This pin carries one side of a rocking lever on a leg brace. It is fixed to the lever's side plate and turns in a frame plate further in. A magnetic sensor reads the lever's angle from the pin's end.

Distances are from the side plate's inner face, toward the leg.
- Side plate: 4 mm thick, with an 8 mm reamed hole. Three M4 countersunk screws come through it on a 21 mm circle, and an M5 screw on the pin's axis holds a cover outside.
- Plastic bush in the frame: 12 mm bore, from 7 to 12 mm, with its flange toward the side plate.
- Sensor chip: face at 16 mm. It reads a magnet 6 mm across and 2 mm long, magnetised across its diameter, from about 1 mm away.
- Load: 1.35 kN at peak, square to the axis, in the bush.
- Motion: 52° to and fro, dry.
- 200 a year, all alike.

The bush sits 9.5 mm from the plate, so 1.35 kN makes 12.8 N m there. On an 8 mm spigot with an M5 thread inside, that would be about 300 MPa, with a 4 mm plate to grip it. A 30 mm flange, 4 mm thick, takes the moment instead. Its three M4 screws see about 0.4 kN at most, and the spigot only centres.

The pin is turned from 7075 bar. Steel would draw off the magnet's field. Hard anodising gives the plastic bush a wear-resistant journal, 11.96 mm across.

A 16 mm collar between flange and journal ends 0.1 mm short of the bush's flange and sets the side play. At the journal's root the stress is only about 21 MPa.

The magnet's seat is 6.1 mm wide and 1.5 mm deep, so the magnet stands 0.5 mm out, 1.1 mm from the chip. Every pin has the seat, which keeps both sides of the lever to one part.

The part in CadQuery (millimetres):

```python
"""Crank pin. Its flange is screwed to the cheek, the lever's side plate, and takes the overhung load. Aluminium, so that the angle sensor's magnet keeps its field.
z = 0 is the cheek's inner face and z runs away from the leg, so the brief's distances are negative here. STRUT_X, CHEEK_X and CRANK_PIN_END are measured from the leg's middle."""

import math
import cadquery as cq

STRUT_X = (72, 76)
CHEEK_X = (84, 88)
RUN = 0.04
PIVOT_D = 12
SPIGOT_D = 8
SPIGOT_LONG = 3.8
CRANK_PIN_END, CRANK_COLLAR_D, CRANK_FLANGE, CRANK_PCD, MAGNET_SEAT = 69.6, 16, (30, 4), 21, (6.1, 1.5)


def tan(angle):
    return math.tan(math.radians(angle))


def turned(profile):
    """The solid of revolution of an (r, z) profile about Z."""
    return cq.Workplane("XZ").polyline(profile).close().revolve(360, (0, 0), (0, 1))


def tapped(d, depth):
    """A blind thread's room: the tap drill goes three pitches further."""
    core = d - PITCH[d]
    return turned([(0, 0), (d / 2, 0), (d / 2, -depth), (core / 2, -depth), (core / 2, -depth - 3 * PITCH[d]), (0, -depth - 3 * PITCH[d] - core / 2 / tan(59))])


PITCH = {2.5: 0.45, 3: 0.5, 4: 0.7, 5: 0.8}
CRANK_PIN_THREAD = 10.5


def crank_pin_profile():
    """(r, z) from the journal's end to the spigot's, with z = 0 on the cheek."""
    end, shoulder = CRANK_PIN_END - CHEEK_X[0], STRUT_X[1] + 1.1 - CHEEK_X[0]
    r, collar, flange, spigot = (PIVOT_D - RUN) / 2, CRANK_COLLAR_D / 2, CRANK_FLANGE[0] / 2, (SPIGOT_D - RUN / 2) / 2
    return [(r - 0.8, end), (r, end + 0.8), (r, shoulder), (collar, shoulder), (collar, -CRANK_FLANGE[1]), (flange, -CRANK_FLANGE[1]), (flange, 0), (spigot, 0), (spigot, SPIGOT_LONG - 0.3), (spigot - 0.3, SPIGOT_LONG)]


profile = crank_pin_profile()
magnet_seat = cq.Workplane("XY", origin=(0, 0, profile[0][1])).circle(MAGNET_SEAT[0] / 2).extrude(MAGNET_SEAT[1])
crank_holes = cq.Workplane("XY").polarArray(CRANK_PCD / 2, 0, 360, 3).circle(4 / 2).extrude(-CRANK_FLANGE[1])

result = (
    turned([(0, profile[0][1]), *profile, (0, SPIGOT_LONG)])
    .cut(tapped(5, CRANK_PIN_THREAD).translate((0, 0, SPIGOT_LONG)))
    .cut(magnet_seat)
    .cut(crank_holes)
)
```
